Over the sensors at the back of a servo motor goes a cover, 5,000 a year, that dealers take off for service. It stands on a 114 mm square shield whose mouth has inner walls 54 mm from the centre lines; corner bosses there start at 40.5 mm and take M5 screws at 46.5 mm off centre both ways. The shield's outer corners are cut by arcs of 19 mm radius, which leave the flat sides 42 mm off centre. A 1 mm gasket in the joint must be pressed to 0.8 mm and no further, and the joint must conduct to earth. From the shield's face the cable inside needs 30 mm of clear depth, and an M20 x 1.5 cable outlet, with a plug head 24 mm across, sits on top at 29 mm. The whole may reach 80 mm back. Coolant mist and knocks are its only loads.

A deep box with bosses and one thread is a natural die casting, in A380. It comes out of the die with its screw holes, and only the outlet is machined.

The walls are 3.2 mm at the mouth and the end is 2.5 mm thick. The outlet's plug head reaches back to 41 mm, so the cover is 48 mm long, with 45.5 mm clear inside. The outside starts 0.2 mm inside the shield's edge, so a small mismatch doesn't stand proud, and leans in by 0.8 degrees for the die.

Corner lands 0.8 mm high touch the shield metal to metal: they limit the gasket's squeeze and carry the earth, so they and their seats on the shield are masked when the parts are painted. Eight lugs on the walls reach 3 mm into the shield's mouth with 0.2 mm of play and place the cover before the screws go in. The screw heads sink into 5 mm corner recesses. The wall is too thin for the outlet's thread, so a pad inside brings it to almost 7 mm.

CAD program (CadQuery, mm):

```python
"""Cover.

z = 0 is the shield's joint face, z points back and +y is up. COVER_X, END_X and CAP_X are distances behind the motor's front flange.
"""

import math
import cadquery as cq

BODY = 114
HALF = BODY / 2
BODY_FLAT = 42
BODY_CORNER_R = 19
COVER_X = 287
END_X = 335
COVER_L = END_X - COVER_X
TIE = 46.5
TIE_POINTS = [(TIE, TIE), (-TIE, TIE), (-TIE, -TIE), (TIE, -TIE)]
OUTER_DRAFT = 0.8
PIN_DRAFT = 1.2
INNER_DRAFT = 1.5
POCKET_DRAFT = 3
BOSS_FROM = 40.5  # corner bosses
REAR_WALL = 3
COVER_STEP = 0.2
COVER_CHAMFER = 0.8
COVER_SCREW_HOLE = 5.5
COVER_WALL, COVER_END_T, LUG_AT, LUG_W, LUG_H, LUG_PLAY = 3.2, 2.5, 28, 2.5, 3, 0.2
RECESS_FROM, RECESS_DEPTH = 39, 5
CAP_X = 316
CAP_D = 24
CAP_THREAD = 20
CAP_SEAT = 56
CAP_SEAT_D = 25
CAP_PAD_R, COVER_PIN_Z = 49.5, 22
GASKET_GAP = 0.8
COVER_LAND_FROM = 44.4


def lean(length, degrees):
    return length * math.tan(math.radians(degrees))


def rounded(width, height, radius):
    return cq.Sketch().rect(width, height).vertices().fillet(radius)


def body_block(z, inset, height, angle=0):
    """The square of the body, with a shallow arc across each corner."""
    # The corner arcs belong to a slightly larger, fully rounded square
    arc_center = (HALF + BODY_FLAT) / 2 - math.sqrt(BODY_CORNER_R**2 / 2 - ((HALF - BODY_FLAT) / 2) ** 2)
    across = 2 * (arc_center + BODY_CORNER_R - inset)
    corners = (
        cq.Workplane("XY", origin=(0, 0, z))
        .placeSketch(rounded(across, across, BODY_CORNER_R - inset))
        .extrude(height, taper=angle)
    )
    return (
        cq.Workplane("XY", origin=(0, 0, z))
        .rect(BODY - 2 * inset, BODY - 2 * inset)
        .extrude(height, taper=angle)
        .intersect(corners)
    )


def corner_blocks(z, start, height, angle=0, screw=TIE):
    """The four corners from start outward, each rounded about its screw."""
    return (
        cq.Workplane("XY", origin=(0, 0, z))
        .rarray(2 * start + 30, 2 * start + 30, 2, 2)
        .placeSketch(rounded(30, 30, screw - start))
        .extrude(height, taper=angle)
    )


def room_outline(z, inset=0):
    """Plan of the room in the cover, between the corner bosses and around the ribs of the lugs."""
    wall = HALF - COVER_STEP - COVER_WALL - inset
    boss = BOSS_FROM - inset
    tip = HALF - REAR_WALL - LUG_PLAY - LUG_W - 1.5 - inset
    half_w = LUG_W / 2 + inset

    # One side of the room, as (x, y, corner radius)
    side = [(boss, -boss, TIE - BOSS_FROM + inset), (wall, -boss, 2.5 - inset)]
    for y in (-LUG_AT, LUG_AT):
        side += [
            (wall, y - half_w, 2.4 - inset),
            (tip, y - half_w, 0.8 + inset),
            (tip, y + half_w, 0.8 + inset),
            (wall, y + half_w, 2.4 - inset),
        ]
    side.append((wall, boss, 2.5 - inset))

    corners = []
    for _ in range(4):
        corners += [(cq.Vector(x, y, 0), r) for x, y, r in side]
        side = [(-y, x, r) for x, y, r in side]

    path = cq.Workplane("XY", origin=(0, 0, z))
    for i, (corner, r) in enumerate(corners):
        arriving = (corner - corners[i - 1][0]).normalized()
        leaving = (corners[(i + 1) % len(corners)][0] - corner).normalized()
        start = corner - arriving * r
        middle = corner + (leaving - arriving) * (r * (1 - math.sqrt(0.5)))
        end = corner + leaving * r
        path = path.lineTo(start.x, start.y) if i else path.moveTo(start.x, start.y)
        path = path.threePointArc((middle.x, middle.y), (end.x, end.y))
    return path.close().val()


def cored_hole(d, start, meet, end, angle=PIN_DRAFT):
    """A hole formed by a tapered pin from each half of the die."""
    return (
        cq.Workplane("XZ")
        .polyline([
            (0, start),
            (d / 2 + lean(meet - start, angle), start),
            (d / 2, meet),
            (d / 2 + lean(end - meet, angle), end),
            (0, end),
        ])
        .close()
        .revolve(360, (0, 0, 0), (0, 1, 0))
    )


def lugs(z, height, angle):
    """Two ribs on each wall of the cover end in lugs that find the rear shield's mouth."""
    length = LUG_W + 1.5
    pair = (
        cq.Sketch()
        .push([(-length / 2, -LUG_AT), (-length / 2, LUG_AT)])
        .rect(length, LUG_W)
        .reset()
        .vertices("<X")
        .fillet(0.8)
    )
    return (
        cq.Workplane("XY")
        .polarArray(HALF - REAR_WALL - LUG_PLAY, 0, 360, 4)
        .placeSketch(pair)
        .extrude(height, taper=angle)
        .translate((0, 0, z))
    )


def cover_casting():
    ceiling, seat = COVER_L - COVER_END_T, COVER_L - RECESS_DEPTH
    side_h = COVER_L - COVER_CHAMFER - GASKET_GAP
    casting = body_block(GASKET_GAP, COVER_STEP, side_h, OUTER_DRAFT)
    casting = casting.union(
        body_block(COVER_L - COVER_CHAMFER, COVER_STEP + lean(side_h, OUTER_DRAFT), COVER_CHAMFER, 45)
    )
    casting = casting.union(
        body_block(0, COVER_STEP, GASKET_GAP).intersect(corner_blocks(0, COVER_LAND_FROM, GASKET_GAP))
    )

    core = cq.Solid.makeLoft(
        [room_outline(GASKET_GAP), room_outline(ceiling, lean(ceiling - GASKET_GAP, INNER_DRAFT))], True
    )
    room = (
        cq.Workplane(obj=core)
        .faces(">Z")
        .edges()
        .fillet(1)
        .cut(corner_blocks(ceiling, RECESS_FROM - COVER_END_T, -RECESS_DEPTH, POCKET_DRAFT))
    )
    casting = casting.cut(room)

    # A recess at each corner hides the screw head
    recesses = corner_blocks(COVER_L, RECESS_FROM, -RECESS_DEPTH, POCKET_DRAFT).faces("<Z").edges().fillet(1)
    casting = casting.cut(recesses)
    pin = cored_hole(COVER_SCREW_HOLE, 0, COVER_PIN_Z, seat).val()
    casting = casting.cut(cq.Workplane("XY").pushPoints(TIE_POINTS).eachpoint(lambda loc: pin.moved(loc)))
    casting = casting.union(lugs(GASKET_GAP, -GASKET_GAP - LUG_H, POCKET_DRAFT))

    # Pad for the cable outlet
    pad = (
        cq.Workplane("XY", origin=(0, CAP_PAD_R - 0.7 + 6.5 / 2, ceiling + 1))
        .placeSketch(rounded(CAP_D + 4, 6.5, 1.5))
        .extrude(CAP_X - COVER_X - CAP_D / 2 - 2 - ceiling, taper=INNER_DRAFT)
    )
    return casting.union(pad)


cover = (
    cover_casting()
    .copyWorkplane(cq.Workplane("ZX", origin=(0, HALF, CAP_X - COVER_X)))
    .cboreHole(CAP_THREAD, CAP_SEAT_D, HALF - CAP_SEAT, HALF - CAP_PAD_R + 3)
)

result = cover
```
